A pool robot's brush roller is split in the middle into two halves, which share one loose 8 mm stainless steel rod but turn at different speeds, up to 140 rpm apart; this part is the bearing at the inner end of each half. It fits a PVC hexagon tube, 13.2 mm across flats inside and 19 mm outside, whose end lies 2 mm from the roller's middle plane, with the other half's bearing facing it across that plane. The load is light, under 20 N from soft fins on the floor, but it runs in water with sand, and 120,000 are needed a year.

The plug has to turn with the tube and run on the rod. A hexagon 13.25 mm across flats and 6 mm long presses into the 13.2 mm bore. It needs no glue and cannot slip round.

The bore is 8.25 mm at the inner end and opens slightly toward the flange for the mould's pin. A quarter of a millimetre of play lets fine sand wash through. Acetal runs on wet stainless steel without grease.

A round flange 26 mm across and 1.8 mm thick stops the plug at the tube's end and covers the tube's corners. It ends 0.2 mm short of the middle plane. The two halves are thus 0.4 mm apart, and if they drift together they meet on smooth flat faces of acetal. The mould parts at the flange.

CAD program (FreeCAD, mm):

```python
"""Core plug. The inner bearing of a brush half.

z = 0 is the tube's end, 2 mm from the roller's middle plane; z points into the tube.
"""

import math
import FreeCAD as App
import Part
from FreeCAD import Vector

SHAFT_D = 8
HEX_DRIVE = 13
BRUSH_START = 2


def polar(x, y, distance, degrees):
    return x + distance * math.cos(math.radians(degrees)), y + distance * math.sin(math.radians(degrees))


def slope(degrees):
    return math.tan(math.radians(degrees))


def along_z(face, z0, z1):
    return face.translated(Vector(0, 0, z0)).extrude(Vector(0, 0, z1 - z0))


def post(x, y, z0, z1, d, draft):
    """An upright pin or hole of diameter d at z0, which narrows by the draft toward z1."""
    length = abs(z1 - z0)
    end = d / 2 - length * slope(draft)
    return Part.makeCone(d / 2, end, length, Vector(x, y, z0), Vector(0, 0, z1 - z0))


def hexagon(across_flats):
    points = [Vector(*polar(0, 0, across_flats / math.sqrt(3), 60 * k), 0) for k in range(6)]
    return Part.Face(Part.makePolygon(points + points[:1]))


plug = Part.makeCylinder(13, BRUSH_START - 0.2, Vector(0, 0, 0.2 - BRUSH_START))
plug = plug.fuse(along_z(hexagon(HEX_DRIVE + 0.25), 0, 6)).removeSplitter()
plug = plug.cut(post(0, 0, 6, -BRUSH_START, SHAFT_D + 0.25, -0.55))

result = plug
Part.show(result)
```
